Nine glass beakers travel in a portable rack. This part is the rack's floor, 2,800 a year. Origin: rack centre, on the deck it stands on.

- Beakers, 61 mm diameter, stand at 80 mm pitch, three by three, 17 mm above the deck. Full, with lids, they weigh 3.4 kg.
- Cells on the deck are 280 mm square. Cones 18.4 mm wide and 10 mm high rise at three corners, 125.5 mm from both centre lines; the corner (125.5, 125.5) has none. The rack must seat one way only.
- The rack's walls stand on the floor's rim.
- Its top is screwed down at (124, −124) and (−124, 124), 74 mm up.
- Handles pull at ±(25, 129.5) and ±(126.5, 46), 77.5 mm up.
- A 25 mm identity disc sits at the centre, 4.5 mm up.
- Acids and solvents drip on it and must run off.

Chemicals and 2,800 pieces a year point to moulded polypropylene. The price is creep under standing weight, and the shape works against that.

The floor is 2.5 mm thick with a 17 mm skirt. Four ribs, 13.5 mm deep and 1.6 mm thick, cross under it between the beakers. They end 1 mm above the deck, so a sagging floor comes to rest there.

Six posts rise from the floor. Two take the top's screws. The other four stand under the handles, so that the load hangs from the handles directly and not from the side walls. All six are cored from below to keep their walls thin.

Low rings of 62.6 mm bore centre the beakers. The six 6 mm holes in each seat lie 32 mm from its centre and start at the ring's top, 20 mm up, so that each cuts through the ring and drains both sides of it. With holes under the beakers only, acid would stand between the rings up to 2.5 mm deep behind the lip, nearly 100 mL of it. A 3 mm hole on the same circle would open only 0.4 mm outside the ring. A lip inside the rim locates the walls. The skirt is open below for the three cones, and a 9 mm boss fills the fourth corner. Turned any other way, that boss lands on a cone.

The part in CadQuery (millimetres):

```python
"""Rack base."""

import math
import cadquery as cq

PILOT, PILOT_CLEAR = 2.8, 3.9  # holes for 3.5 mm tapping screws
DRAFT = 1
FINE_DRAFT = 0.6
PEG_AT = 125.5
KEY_AT = (PEG_AT, PEG_AT)
RACK, RACK_R, RACK_WALL, RACK_RECESS, RACK_RECESS_HALF = 277, 15, 2.5, 3, 112
BAND_H = 17
LEDGE_H = 80
GRID = 80
CORNER = 124
SEATS = [(GRID * i, GRID * j) for j in (-1, 0, 1) for i in (-1, 0, 1)]
CORNERS = [(CORNER, -CORNER), (-CORNER, CORNER)]
POST_H, RACK_RIB_LOW = 74, 1  # the ribs under the floor end just above the deck
HANDLE_W = 9
HANDLE_FRONT = 121
HANDLE_SIDE = 105
HANDLE_AT = (-131, -134)
HANDLE_SCREWS = [(HANDLE_FRONT - 15, HANDLE_W / 2), (HANDLE_W / 2, HANDLE_SIDE - 17)]
TAG_LOW = 4.5
BEAKER_D = 61
ORIGIN = [(0, 0)]


def ring_of(radius, count, first=0):
    return [(radius * math.cos(a), radius * math.sin(a)) for a in (math.radians(first + 360 * k / count) for k in range(count))]


def shifted(spots, a, b):
    return [(p + a, q + b) for p, q in spots]


def rack_plan(inset, level):
    """A rounded square whose left and right sides are set back between the corners."""
    half = RACK / 2 - inset
    side = half - RACK_RECESS
    notch = RACK_RECESS_HALF + inset
    flat = RACK / 2 - RACK_R  # where the corner arcs begin
    return (
        cq.Workplane("XY", origin=(0, 0, level))
        .moveTo(side, -notch)
        .lineTo(side, notch)
        .lineTo(half, notch)
        .lineTo(half, flat)
        .tangentArcPoint((flat, half), relative=False)
        .lineTo(-flat, half)
        .tangentArcPoint((-half, flat), relative=False)
        .lineTo(-half, notch)
        .lineTo(-side, notch)
        .lineTo(-side, -notch)
        .lineTo(-half, -notch)
        .lineTo(-half, -flat)
        .tangentArcPoint((-flat, -half), relative=False)
        .lineTo(flat, -half)
        .tangentArcPoint((half, -flat), relative=False)
        .lineTo(half, -notch)
        .close()
        .val()
    )


def drafted(start, end, wall=0, draft=DRAFT):
    """The rack plan, less the wall, narrowing from start to end; a negative draft widens it."""
    lean = (end - start) * math.tan(math.radians(draft))
    solid = cq.Solid.makeLoft([rack_plan(wall, start), rack_plan(wall + lean, end)], True)
    return cq.Workplane(obj=solid)


def rib(x, y, length_x, length_y):
    """A rib that hangs from the floor and narrows downwards."""
    depth = BAND_H - RACK_WALL - RACK_RIB_LOW
    lean = depth * math.tan(math.radians(FINE_DRAFT))
    return (
        cq.Workplane("XY", origin=(x, y, BAND_H - RACK_WALL))
        .rect(length_x, length_y)
        .workplane(offset=-depth)
        .rect(length_x - 2 * lean, length_y - 2 * lean)
        .loft(ruled=True)
    )


def turned(profile, spots=ORIGIN):
    """A profile of (radius, height) revolved at each spot."""
    solid = cq.Workplane("XZ").polyline(profile).close().revolve(360, (0, 0), (0, 1)).val()
    return cq.Workplane("XY").pushPoints(spots).eachpoint(lambda place: solid.moved(place))


def rod(d, start, end, spots=ORIGIN, draft=0):
    """Round rods, or the tools for holes, that narrow from start to end."""
    far = d / 2 - abs(end - start) * math.tan(math.radians(draft))
    return turned([(0, start), (d / 2, start), (far, end), (0, end)], spots)


def handle_screws():
    spots = shifted(HANDLE_SCREWS, *HANDLE_AT)
    return spots + [(-x, -y) for x, y in spots]


floor = BAND_H - RACK_WALL
base = drafted(0, BAND_H, draft=FINE_DRAFT).cut(drafted(0, floor, RACK_WALL, FINE_DRAFT))
base = base.union(drafted(BAND_H, BAND_H + 2.5, RACK_WALL + 0.4))  # lip inside the body
base = base.cut(drafted(BAND_H, BAND_H + 2.5, RACK_WALL + 2, -DRAFT))

seat = BEAKER_D / 2 + 0.8
base = base.union(
    turned(
        [
            (seat, BAND_H),
            (seat + 1.8, BAND_H),
            (seat + 1.75, BAND_H + 3),
            (seat + 1.2, BAND_H + 3),
            (seat, BAND_H + 1),
        ],
        SEATS,
    )
)
drains = [spot for centre in SEATS for spot in shifted(ring_of(32, 6), *centre)]
base = base.cut(rod(6, BAND_H + 3, floor, drains))  # drains, through the rings

for k in (-GRID / 2, GRID / 2):  # ribs
    base = base.union(rib(k, 0, 1.6, RACK - 3))
    base = base.union(rib(0, k, RACK - 2 * RACK_RECESS - 3, 1.6))

# for the tag
base = base.union(rod(7, floor, TAG_LOW + 1, draft=FINE_DRAFT))
base = base.cut(rod(PILOT, TAG_LOW + 1, floor, draft=FINE_DRAFT))

base = (
    base.union(rod(12, BAND_H, POST_H, CORNERS, DRAFT))
    .cut(rod(7.6, floor, POST_H - 12, CORNERS, DRAFT))
    .cut(rod(PILOT, POST_H, POST_H - 12, CORNERS, FINE_DRAFT))
)

ledge = LEDGE_H - RACK_WALL  # four more posts hang the base straight from the handles' screws
base = (
    base.union(rod(11.4, BAND_H, ledge, handle_screws(), FINE_DRAFT))
    .cut(rod(8.5, floor, ledge - RACK_WALL, handle_screws(), FINE_DRAFT))
    .cut(rod(PILOT_CLEAR, ledge, ledge - RACK_WALL, handle_screws()))
)

base = base.union(rod(9, floor, 0.5, [KEY_AT], FINE_DRAFT))
base = base.cut(rod(6, 0.5, floor, [KEY_AT], FINE_DRAFT))

result = base
```
